Design the right-hand wall of a small indoor tracked robot, which joins its wheels and drive motor to the platform above; 2,000 are needed a year. With x from the robot's middle, z from the floor and the wall's outer face as datum, fixed wheel axles with M4 threads stand at (-48, 28.5), (7, 28.5), (62, 28.5) and (115.5, 60), and a fifth at (-108.5, 28.5) must shift 3 mm either way to tension the track; the motor's axis is at (32, 73.5), with a 7 mm boss and two M3 threads 17 mm apart along x, and the platform's underside lies at z = 109.1 with M3 holes at x = ±33 and ±63.5, 9.5 mm inboard. A stalled track can pull the fifth axle forward with 60 N at 26.5 mm outside the wall, the motor can stall at 0.76 N m, and the wall must stay 15 mm off the floor.

The wall and its joint to the platform can be one piece if the top edge folds inward. I cut it by laser from 1.9 mm 5052 and bend two tabs, 14 mm wide, at an inside radius of 1.9 mm. Separate angle brackets would double the screws.

The four fixed axles get 4.5 mm holes. The fifth gets a slot 10 mm long and only 4.2 mm wide, so that the axle slides without changing height. The motor's boss sits in a 7.3 mm hole.

The lower edge is at 19.5 mm, and the front rises to a rounded nose round the high axle. The track's 60 N bends the wall by 60 x 26.5 = 1,590 N mm. Beside the slot about 20 mm of its height is left, so the stress is 1,590 / 11.8 = 135 MPa, under the sheet's yield of some 190. At stall each motor screw holds 0.76 / 0.017 = 45 N.

Between the tabs the edge is cut 5 mm lower. A grid of 2.7 mm holes and three groups of slanted slots complete the wall.

The model, in CadQuery:

```python
"""Right side plate. Outer face on y = 0."""

import cadquery as cq

SIDES = (-1, 1)  # rear, front
SHEET = 1.9  # the stock gauge nearest to 2
BEND_R = SHEET
M3_CLEAR = 3.4
M4_CLEAR = 4.5
M4_CLOSE = 4.2
LOWER_Z = 111  # the platform's top face
FRAME_XS, FRAME_Y = (33, 63.5), 73.5
KNUCKLE_R = 1.7
GROUSER_H = 3.3
WHEEL_D = 47
AXLE_Z = GROUSER_H + KNUCKLE_R + WHEEL_D / 2
ROAD_X, ROAD_PITCH = 7, 55
REAR_SLOT_X, REAR_SLOT = -108.5, 10  # the slot sets the track's tension; its travel outlasts one link
REAR_X = REAR_SLOT_X + 0.8  # set for a new track, whose long run then sags by 3 to 6
FRONT_X, FRONT_Z = 115.5, 60
AXLES = [(REAR_X, AXLE_Z), *[(ROAD_X + k * ROAD_PITCH, AXLE_Z) for k in (-1, 0, 1)], (FRONT_X, FRONT_Z)]
SPROCKET_X, SPROCKET_Z = 32, 73.5
PLATE_Y = 83  # outer face
PLATE_TOP, PLATE_BOTTOM, PLATE_X = LOWER_Z - SHEET, 19.5, 71.5
TAB_X, TAB_W, TAB_NOTCH = 24, 14, 5
PLATE_CORNERS = [  # x, z, radius: from the rear tab round the bottom to the front one
    (-PLATE_X, 56, 15), (-119, 39, 8), (-119, PLATE_BOTTOM, 8), (71, PLATE_BOTTOM, 15), (133.5, 63.5, 8.5), (PLATE_X, 80, 6)]
GRID_X, GRID_Z, GRID_PITCH, GRID_D = -15, 83.5, 8, 2.7
LOUVRE_XS, LOUVRE_Z, LOUVRE_L, LOUVRE_W, LOUVRE_ANGLE = (-26, 28, 76.5), 50.5, 16, 2.7, 76
MOTOR_SCREWS = 17
BOSS_D = 7
TAB_ROOT = PLATE_TOP - SHEET - BEND_R  # where the tabs' bend begins
TAB_FLAT = TAB_W - SHEET - BEND_R


def plate_face():
    """The side plate's wall, up to the tabs' bend; its y is the height."""
    notch = PLATE_TOP - TAB_NOTCH
    wall = (
        cq.Workplane("XZ")
        .polyline([(-PLATE_X, TAB_ROOT), *[(x, z) for x, z, _ in PLATE_CORNERS], (PLATE_X, TAB_ROOT),
                   (TAB_X, TAB_ROOT), (TAB_X, notch), (-TAB_X, notch), (-TAB_X, TAB_ROOT)])
        .close()
        .extrude(-SHEET)
    )
    for x, z, r in PLATE_CORNERS + [(s * TAB_X, notch, 1) for s in SIDES]:
        wall = wall.edges("|Y").edges(cq.selectors.NearestToPointSelector((x, SHEET / 2, z))).fillet(r)
    grid = (
        cq.Workplane("XZ", origin=(GRID_X, 0, GRID_Z))
        .rarray(GRID_PITCH, GRID_PITCH, 6, 2)
        .circle(GRID_D / 2)
        .extrude(-SHEET)
    )
    return (
        wall
        .pushPoints(AXLES[1:]).circle(M4_CLEAR / 2).cutBlind(-SHEET)
        .pushPoints([(REAR_SLOT_X, AXLE_Z)]).slot2D(REAR_SLOT, M4_CLOSE).cutBlind(-SHEET)
        .pushPoints([(SPROCKET_X, SPROCKET_Z)]).circle((BOSS_D + 0.3) / 2).cutBlind(-SHEET)
        .pushPoints([(SPROCKET_X + s * MOTOR_SCREWS / 2, SPROCKET_Z) for s in SIDES])
        .circle(M3_CLEAR / 2).cutBlind(-SHEET)
        .cut(grid)
        .pushPoints([(x + k * GRID_PITCH, LOUVRE_Z) for x in LOUVRE_XS for k in (-1, 0, 1)])
        .slot2D(LOUVRE_L, LOUVRE_W, LOUVRE_ANGLE).cutBlind(-SHEET)
    )


def tabs_face():
    """The two tabs, from the end of their bend along y."""
    return (
        cq.Workplane("XY", origin=(0, SHEET + BEND_R, PLATE_TOP))
        .pushPoints([(s * (TAB_X + PLATE_X) / 2, TAB_FLAT / 2) for s in SIDES])
        .rect(PLATE_X - TAB_X, TAB_FLAT)
        .extrude(-SHEET)
        .edges("|Z and >Y").fillet(1)
        .pushPoints([(s * x, PLATE_Y - FRAME_Y - SHEET - BEND_R) for x in FRAME_XS for s in SIDES])
        .circle(M3_CLEAR / 2)
        .cutBlind(-SHEET)
    )


wall, tabs = plate_face(), tabs_face()
bends = (
    cq.Workplane("XY", origin=(0, 0, TAB_ROOT))
    .pushPoints([(s * (TAB_X + PLATE_X) / 2, SHEET / 2) for s in SIDES])
    .rect(PLATE_X - TAB_X, SHEET)
    .revolve(90, (0, SHEET + BEND_R, 0), (-1, SHEET + BEND_R, 0))
)

result = wall.union(bends).union(tabs)
```
